Under each end of a luggage robot hangs a sheet that carries motor electronics. Near its outer edge it is screwed up to the floor plate, and this part keeps the two apart. Datum: the hanging sheet's upper face.

- Floor plate's underside: 24.65 mm above the datum, parallel.
- One M5 screw passes through from below into a thread in the floor plate, and clamps with up to 4 kN.
- Both neighbours are soft aluminium sheet, powder coated, which yields near 190 MPa.
- A cover plate stands 10 mm from the screw's axis.
- Road spray and vibration.
- 200 a year.

A plain sleeve does this, drilled and parted off 12 mm bar. I choose 6061-T6: it matches the aluminium on both sides, so spray starts no galvanic corrosion between them.

The length is the gap, 24.65 mm. The bore is 5.5 mm, free for M5.

The diameter follows from the soft sheets. With a 0.4 mm chamfer at each end, the bearing face runs from 5.5 to 11.2 mm, which is 75 mm². At 4 kN it presses with 53 MPa, well under the sheet's yield. The outside stays 4 mm clear of the cover plate. The chamfers keep the ends from cutting into the coating.

The model, in CadQuery:

```python
"""Apron spacer."""

import cadquery as cq

DECK_Z = 145
SILL_Z = 86
SILL_H = 28
SILL_TOP = SILL_Z + SILL_H
FLOOR_T = 6.35
SPACER_D = 12
SPACER_L = DECK_Z - FLOOR_T - SILL_TOP
CLEAR = {2: 2.4, 3: 3.4, 4: 4.5, 5: 5.5, 6: 6.6, 8: 9, 2.2: 2.6, 4.2: 4.6, 4.8: 5.3}

result = (
    cq.Workplane("XY")
    .circle(SPACER_D / 2)
    .extrude(SPACER_L)
    .edges("%CIRCLE")
    .chamfer(0.4)
    .faces(">Z")
    .workplane(origin=(0, 0, 0))
    .hole(CLEAR[5])
)
```
